Each arm of a six-rotor drone carries a motor that pulls up with 39 N at 277 mm from the craft's centre, and hides two 3.5 mm supply wires and a signal lead. Measured along the arm from that centre, a clamp with a 22 mm bore grips it from 84 to 118 mm, with 4.9 mm pegs at 109.5 mm above and 92.5 mm below and a 3 mm screw at 101.7 mm above; a collar of the same bore grips it from 233 to 251 mm, with such pegs above and below at 238 mm; and the motor seat's 20.2 mm plug fills it from 216 to 252 mm, to be bonded and held by a level 2.5 mm cross pin at 222 mm. The wires, which are unfused, leave upward at 201 mm through a rubber grommet made for a 12 mm hole in a 0.8 mm panel, and 12,000 arms are built a year.

The worst bending is 39 × 159 = 6.2 N m at the clamp's mouth. A G10 glass laminate tube, 22 mm outside and 20.5 mm inside, has a modulus of 257 mm³ and bears 24 MPa there. The 12 mm cable hole leaves about 142 mm³ for 3.0 N m, which is 21 MPa, and about three times as much at its edge. G10 breaks near 260 MPa, and does not conduct if a wire chafes.

The bore leaves 0.15 mm all round the plug for adhesive, and the 0.75 mm wall suits the grommet. The tube is 168 mm long and starts flush with the clamp's inner end, since more length would carry nothing.

It is sawn from stock and drilled in one jig, so that the pin hole stands square to the peg holes and the motor comes out level across the arm. Peg holes are 5 mm, for 0.1 mm of play.

The model, in CadQuery:

```python
"""Arm tube. Along x from its inner end."""

import math
import cadquery as cq

DIHEDRAL = 4  # each tube rises outward, and its motor leans inward
CLAMP_R = 101
SHELL_U = 217
DRAFT = 1
PEG_HOLE = 5
CLAMP_PEG_X = 8.5
LOCK_HOLE = 3.2
TUBE_D, TUBE_BORE, TUBE_FROM, TUBE_TO = 22, 20.5, 84, 252
WIRE_U, WIRE_HOLE = 201, 12  # cable hole, through the upper wall only
PIN_U = 222
PIN_D = 2.5
COLLAR_PEG_X = 21


def slope(height, angle=DRAFT):
    return height * math.tan(math.radians(angle))


LOCK_U = CLAMP_R + slope((TUBE_D + TUBE_BORE) / 4, DIHEDRAL)
PEGS = [(CLAMP_R + side * CLAMP_PEG_X, side) for side in (1, -1)] + [(SHELL_U + COLLAR_PEG_X, side) for side in (1, -1)]  # along the tube, above or below

tube = cq.Workplane("YZ").circle(TUBE_D / 2).circle(TUBE_BORE / 2).extrude(TUBE_TO - TUBE_FROM)
for u, side, d in [(LOCK_U, 1, LOCK_HOLE), (WIRE_U, 1, WIRE_HOLE), *[(*peg_at, PEG_HOLE) for peg_at in PEGS]]:
    tube = tube.cut(cq.Workplane("XY").moveTo(u - TUBE_FROM, 0).circle(d / 2).extrude(side * TUBE_D))
tube = tube.cut(cq.Workplane("XZ").moveTo(PIN_U - TUBE_FROM, 0).circle(PIN_D / 2).extrude(TUBE_D, both=True))

result = tube
```
